A robot's head pans on two ball bearings above its torso. This part holds the bearings, so that the pan servo below carries no bending. One is needed a year. Heights count up from the servo's top face, on the pan axis; x points to the rear.

- A 3 mm plate lies on the servo, from 0 to 3 mm, and carries this part. It can be drilled as needed.
- The servo's case fills x = −14 to 36 mm and 17.5 mm to each side, below the plate.
- Bearings, 20 × 32 × 7 mm, lie at heights 5 to 12 and 16 to 23 mm, with a loose ring between them. They go in from the servo's side.
- A turning flange begins at height 27 mm. Its 23 mm collar reaches down to the upper bearing.
- A cable grommet begins 36.75 mm from the axis.
- Load: 12 N of head and 1 N m of overturning. It is in plain sight.

Two bearings on one axis call for a turned ring with a single bore, so both seats are in line. I take 6061, with white powder coat outside and the seats masked.

The ring is 52 mm outside and runs from height 3 to 26 mm, which leaves 1 mm under the turning flange. The bore is 31.99 mm for a light press fit. At the top it narrows to 27 mm: this 3 mm lip stops the upper bearing and still clears the 23 mm collar. With the bearings' middles 11 mm apart, 1 N m puts about 90 N on each, which is little for this size.

Screws come up through the plate from below, where the servo is in the way. Three M3 threads, 21 mm from the axis at the two sides and in front, clear its case; a fourth at the back would be covered by it. There the wall has 3.5 mm of metal on each side of a thread.

CAD program (CadQuery, mm):

```python
"""Neck pedestal, drawn upside down: z = 0 is the servo's top face and z runs down, so height 26 is z = -26. x points to the rear."""

import cadquery as cq

LEAD_IN = 0.5
BRIDGE_T = 3
BEARINGS = {"6004": (20, 42, 12, 27), "6001": (12, 28, 8, 17.1), "6804": (20, 32, 7, 23.8), "6801": (12, 21, 5, 14.9), "608": (8, 22, 7, 12.5)}  # bore, outside, width, inner ring
SEATS = {size: round(bearing[1] - 0.01, 2) for size, bearing in BEARINGS.items()}  # N7, a light press fit
BLOCK_H = 26
BLOCK_LIP = (27, 3)
PEDESTAL_D = 52
PEDESTAL_SCREWS = [(0, 21), (0, -21), (-21, 0)]

seat, floor = SEATS["6804"], BLOCK_LIP[1] - BLOCK_H
pedestal = (
    cq.Workplane("XY", origin=(0, 0, -BLOCK_H))
    .circle(PEDESTAL_D / 2)
    .extrude(BLOCK_H - BRIDGE_T)
    .faces("<Z")
    .edges()
    .chamfer(1)
    .faces(">Z")
    .workplane()
    .cboreHole(BLOCK_LIP[0], seat, -BRIDGE_T - floor)
    .faces(">Z")
    .edges()
    .chamfer(LEAD_IN)
    .faces(">Z")
    .workplane(origin=(0, 0, -BRIDGE_T))
    .pushPoints(PEDESTAL_SCREWS)
    .hole(3, 9)
)

result = pedestal
```
